Sawn sticks, 9 to 13 mm thick, lie in a pile on a flat steel shelf 50 mm wide. Your part goes on an air cylinder's rod and pushes out the lowest stick while the others stay up.

From the cylinder's nose shoulder, with the rod drawn in: the rod's M10 x 1.25 thread runs from 28 to 50 mm, the pile's guide from 137.5 to 212.5, and the shelf ends at 212.5. The rod's axis is 29 mm above the shelf, and the guide starts 14 mm above it. The stroke is 80 mm with 265 N. Two thin nuts, 5 mm each and 16 across flats, are available. The rod can turn in its cylinder, but the part must not, and the pile's 14 kg, this shelf's half of 90 sticks 1276 mm long, must not bend the rod. Sawdust everywhere. 48 a year, four per machine.

The blade has to be thinner than the thinnest stick, or it would catch the second one. I take 8 mm S235: even 0.2 mm above the shelf, its top is at 8.2 mm, under the top of a 9 mm stick. As it moves in, the rest of the pile settles on it.

It is an L, laser-cut and bent with a 12 mm inside radius. The upstand has an 11 mm hole for the rod, drilled after bending, since its edge is only 3.3 mm from the bend and a hole cut before would be pulled oval. The upstand sits between the two nuts; 5 + 8 + 5 mm fits the 22 mm of thread. The clearance lets the fitter lay the blade on the shelf before tightening. The shelf then carries the pile, and the flat foot keeps the rod from turning.

The foot is 102.5 mm long. At rest its end is level with the guide's outer side, clear of the pile. After 80 mm it is 5 mm past the shelf, so the stick is off. It is 36 mm wide, 7 mm inside each edge of the shelf. Zinc plating suits a sliding face better than paint.

CAD program (CadQuery, mm):

```python
"""Pusher. Thinner than a stick: it pushes out the lowest, and holds up the rest. It slides on the ledge, which bears the pile and keeps it from turning.

The ledge is the brief's shelf. X runs along the rod, away from the cylinder, from the upstand's face on the cylinder's side, 35 mm from the nose shoulder with the rod drawn in.
Y runs up from the shelf's underside, 5 mm below its top. MAGAZINE_X and PUSHER_X are counted from a point 90 mm from the nose shoulder.
"""

import cadquery as cq

CLEAR = {3: 3.4, 4: 4.5, 5: 5.5, 6: 6.6, 8: 9, 10: 11, 12: 13.5, 16: 17.5, 22: 22.5}
MAGAZINE_X = 85
CHANNEL = (75, 50, 3)
LEDGE_T = 5
PUSH_Z = 34
PUSHER_T, PUSHER_R, PUSHER_W, PUSHER_X, PUSHER_UP, PUSHER_PLAY = 8, 12, 36, -55, 52, 0.2  # it is set down on the ledge before its nuts are tightened
MAGAZINE_OUT = MAGAZINE_X - CHANNEL[0] / 2
PUSHER_FOOT = LEDGE_T + PUSHER_PLAY
PUSHER_END = MAGAZINE_OUT - PUSHER_X

pusher = (
    cq.Workplane("XY")
    .polyline([
        (0, PUSHER_UP),
        (0, PUSHER_FOOT),
        (PUSHER_END, PUSHER_FOOT),
        (PUSHER_END, PUSHER_FOOT + PUSHER_T),
        (PUSHER_T, PUSHER_FOOT + PUSHER_T),
        (PUSHER_T, PUSHER_UP),
    ])
    .close()
    .extrude(PUSHER_W / 2, both=True)
)

# The bend: the inside radius, and one thickness more on the outside
pusher = pusher.edges(cq.selectors.NearestToPointSelector((PUSHER_T, PUSHER_FOOT + PUSHER_T, 0))).fillet(PUSHER_R)
pusher = pusher.edges("|Z and <X and <Y").fillet(PUSHER_R + PUSHER_T)

# The rod's hole through the upstand
pusher = pusher.cut(
    cq.Workplane("YZ").center(PUSH_Z, 0).circle(CLEAR[10] / 2).extrude(PUSHER_T)
)

result = pusher
```
